A desktop robot's chest stands on a hollow column, 28 mm deep outside. Please design its broad wall, used front and back. Datum: middle of the wall's lower edge, x across, z up. The wall stands on the base and ends under a cap at z = 166. Three upright webs, 3 mm thick, meet it at x = 0 and ±23.5. Each has tongues 14.8 mm tall at z = 30, 60, 90, 120 and 150 that reach through to the wall's outer face. The base offers two openings of 12 x 3.2 mm at x = ±12; it is a stack of three sheets, each 2.85 to 3.0 mm thick, and its underside must stay flat. Loose motor leads hang behind the column and need a place to be tied near the top. Both arms stretched forward bend the column with 0.7 N m. Indoor use. We need 50 a year.

The bending is small. With the walls' middles 25 mm apart, 0.7 N m puts 28 N into each. Across the web openings 40.8 x 3 mm is left, so the stress is 0.2 MPa; if the two feet carried it all, with 23.6 x 3 mm, it would be 0.4 MPa. Acrylic of 3 mm is ample, and laser cutting gives all the openings in one pass.

The plate is 50 mm wide, so the outer webs finish flush with its edges. The middle web gets five slots of 3.2 x 15 mm; the outer two get edge notches 3 mm deep at the same heights.

Two feet, 11.8 mm wide with 0.5 mm lead-in corners, enter the base. They are 8.35 mm long: the thinnest stack is 8.55 mm, so they never stand out below.

For the leads, two 3 mm square holes at z = 134.5 take a cable tie. They lie between two slots, with at least 5 mm of plate to either. They sit at x = ±3.2, on either side of the middle web, and clear its faces by 0.2 mm. The front wall has the same pair, so the tie goes straight through the column on one side of the web and comes back on the other. That takes 2 x 28 + 6.4 = 62.4 mm before it goes round the leads; a tie 2.5 mm wide and 200 mm long is enough.

The model, in OpenSCAD:

```openscad
// Column face, drawn flat: y is the wall's height, the brief's z, and z is its thickness.

$fn = 96;

T = 3;                                  // every plate
T_LIMITS = [2.85, 3];                   // thinnest and thickest sheet, gauged on receipt
PLAY = 0.2;                             // of a tab in its slot
LEAD_IN = 0.5;                          // chamfer on a tab's corners
TAB = 12;
TIE_HOLE = 3;                           // a pair of square holes takes a cable tie
TIE_PITCH = 6.4;
BASE_LAYERS = 3;
BASE_TOP = BASE_LAYERS * T;
CHEST_Z = 178;                          // the chest's underside
COLUMN_W = 50;
COLUMN_H = CHEST_Z - T - BASE_TOP;
COLUMN_TAB = 15;
COLUMN_PITCH = 30;
COLUMN_TABS = 5;
COLUMN_FIRST = 30;
COLUMN_TAB_Z = [for (k = [0 : COLUMN_TABS - 1]) COLUMN_FIRST + k * COLUMN_PITCH];
COLUMN_FOOT_X = 12;
COLUMN_FOOT = BASE_LAYERS * T_LIMITS[0] - PLAY;  // the column's tabs end inside a base of the thinnest sheet
COLUMN_TIE_Z = 134.5;

module both(x) {
    for (side = [-1, 1])
        translate([side * x, 0])
            children();
}

// A tab for a slot that is so wide along x, with a lead-in at both ends along y.
module tab(slot, length) {
    hull() {
        square([slot - PLAY - 2 * LEAD_IN, length], center = true);
        square([slot - PLAY, length - 2 * LEAD_IN], center = true);
    }
}

module tie_holes() {
    both(TIE_PITCH / 2)
        square(TIE_HOLE, center = true);
}

module face() {
    linear_extrude(height = T)
        difference() {
            union() {
                translate([-COLUMN_W / 2, 0])
                    square([COLUMN_W, COLUMN_H]);
                both(COLUMN_FOOT_X)
                    tab(TAB, 2 * COLUMN_FOOT);
            }
            for (z = COLUMN_TAB_Z)
                translate([0, z]) {
                    square([T + PLAY, COLUMN_TAB], center = true);
                    both(COLUMN_W / 2)
                        square([2 * T, COLUMN_TAB], center = true);
                }
            translate([0, COLUMN_TIE_Z])
                tie_holes();
        }
}

face();
```
